- What it does: carries a robot's moving head above its body and hides the cables that feed it.
- Datum: the centre of its foot, on a 6 mm body plate. The head's base plate lies 128 mm higher.
- Both plates are held by four M5 screws on a 36 mm square.
- Cables rise through a 26 mm hole in the body plate, on the axis. They leave to the rear through an M25 × 1.5 gland, 104 mm up.
- The body's skin leaves a 54 mm square opening round the foot, with its corners rounded to 4 mm.
- Load: visitors push the head with 100 N, 346 mm above the foot.
- In full view of visitors, indoors; ten a year.

The push makes 100 N × 0.346 m = 35 N m at the foot. Almost any tube would stand that, so the threads and the cable room decide the section.

I saw it from 50 mm square 6061 bar, which fits the 54 mm opening with 2 mm along each side and 1.2 mm at the rounded corners, and bore it 38 mm through. The walls are 6 mm at their thinnest. The corners stay thick enough to take M5 threads directly, 14 mm deep, with 4 mm left toward the bore. A thin square tube would need end plates welded in. The bending stress is only about 2 MPa.

The 38 mm bore is wider than the cable hole below, so the looms can turn toward the rear inside it. The gland screws straight into the rear wall. Its hole passes 5.9 mm clear of the upper M5 threads, and 5.5 mm clear of their core holes.

Black anodising suits a part that visitors see and touch.

The model, in CadQuery:

```python
"""Neck post."""

import cadquery as cq

NECK_W, NECK_L, NECK_BORE, NECK_PORTS = 50, 128, 38, 36
GLAND = 25
LOOM_WAY_Z = 104
PITCH = {5: 0.8}


def tap(body, face, d, depth):
    """Blind tapped holes; the core hole runs on for the tap's lead."""
    return (
        body.faces(face)
        .workplane(origin=(0, 0, 0))
        .rarray(NECK_PORTS, NECK_PORTS, 2, 2)
        .cboreHole(d - PITCH[d], d, depth, depth + 2 * PITCH[d])
    )


part = (
    cq.Workplane("XY")
    .box(NECK_W, NECK_W, NECK_L, centered=(True, True, False))
    .faces(">Z")
    .workplane(origin=(0, 0, 0))
    .hole(NECK_BORE)
)
part = tap(part, ">Z", 5, 14)
part = tap(part, "<Z", 5, 14)
part = part.faces(">Y").workplane(origin=(0, 0, LOOM_WAY_Z)).hole(GLAND, NECK_W / 2)

result = part
```
